A small wire ring on top of a lantern is pulled to raise the chimney. Design the clip that holds it to the cap.

The ring is 2 mm wire. One side of it is straight for 8 mm, and the wire's two ends butt in the middle of that straight. The clip must cover the butt and let the ring swing through about 170 degrees, from lying on one side to lying on the other.

The cap is 0.5 mm sheet steel with a flat round floor, 24 mm across, at its centre. Take that floor as datum; the wire's axis runs 1.1 mm above it. The pull is 30 N straight up. The cap reaches 180 °C and gets rained on. 200,000 clips a year.

A saddle with two feet does the job. I blank it from 0.6 mm DC01 strip and form it on a multi-slide; at 180 °C I join it with a spot weld through each foot, which soft solder would not match. Black paint covers it.

The arch is 2.8 mm wide and 3.2 mm high inside. Round a 2 mm wire this leaves 0.4 mm a side and about 1 mm above, so the ring turns freely and the clip doesn't have to spring.

It is 6 mm wide. That hides the butt joint and leaves 1 mm of the ring's straight side free at each end, so the ring's bends don't jam in the arch.

The feet make it 16 mm long, which fits the floor. Each has about 6 × 6 mm of flat for the weld, and the two share the 30 N.

CAD program (FreeCAD, mm):

```python
"""Ring clip."""

import math

import FreeCAD as App
import Part
from FreeCAD import Vector

strip = 0.6
clip_l, clip_w, clip_h, clip_r = 16, 6, 3.8, 2

bend_r = strip / 2
bend_x, bend_z = clip_r + bend_r, strip + bend_r
inner_r = clip_r - strip
arch_z = clip_h - clip_r

# Offsets from the bend centres to the middle of the bend arcs
mid_under = (bend_r + strip) * math.sqrt(0.5)
mid_upper = bend_r * math.sqrt(0.5)


def point(x, z):
    return Vector(x, -clip_w / 2, z)


def line(a, b):
    return Part.LineSegment(point(*a), point(*b)).toShape()


def arc(a, mid, b):
    return Part.Arc(point(*a), point(*mid), point(*b)).toShape()


profile = Part.Wire([
    # Underside of the strip, from left to right
    line((-clip_l / 2, 0), (-bend_x, 0)),
    arc((-bend_x, 0), (-bend_x + mid_under, bend_z - mid_under), (-inner_r, bend_z)),
    line((-inner_r, bend_z), (-inner_r, arch_z)),
    arc((-inner_r, arch_z), (0, arch_z + inner_r), (inner_r, arch_z)),
    line((inner_r, arch_z), (inner_r, bend_z)),
    arc((inner_r, bend_z), (bend_x - mid_under, bend_z - mid_under), (bend_x, 0)),
    line((bend_x, 0), (clip_l / 2, 0)),
    # Upper side, from right to left
    line((clip_l / 2, 0), (clip_l / 2, strip)),
    line((clip_l / 2, strip), (bend_x, strip)),
    arc((bend_x, strip), (bend_x - mid_upper, bend_z - mid_upper), (clip_r, bend_z)),
    line((clip_r, bend_z), (clip_r, arch_z)),
    arc((clip_r, arch_z), (0, clip_h), (-clip_r, arch_z)),
    line((-clip_r, arch_z), (-clip_r, bend_z)),
    arc((-clip_r, bend_z), (-bend_x + mid_upper, bend_z - mid_upper), (-bend_x, strip)),
    line((-bend_x, strip), (-clip_l / 2, strip)),
    line((-clip_l / 2, strip), (-clip_l / 2, 0)),
])

result = Part.Face(profile).extrude(Vector(0, clip_w, 0))
Part.show(result)
```
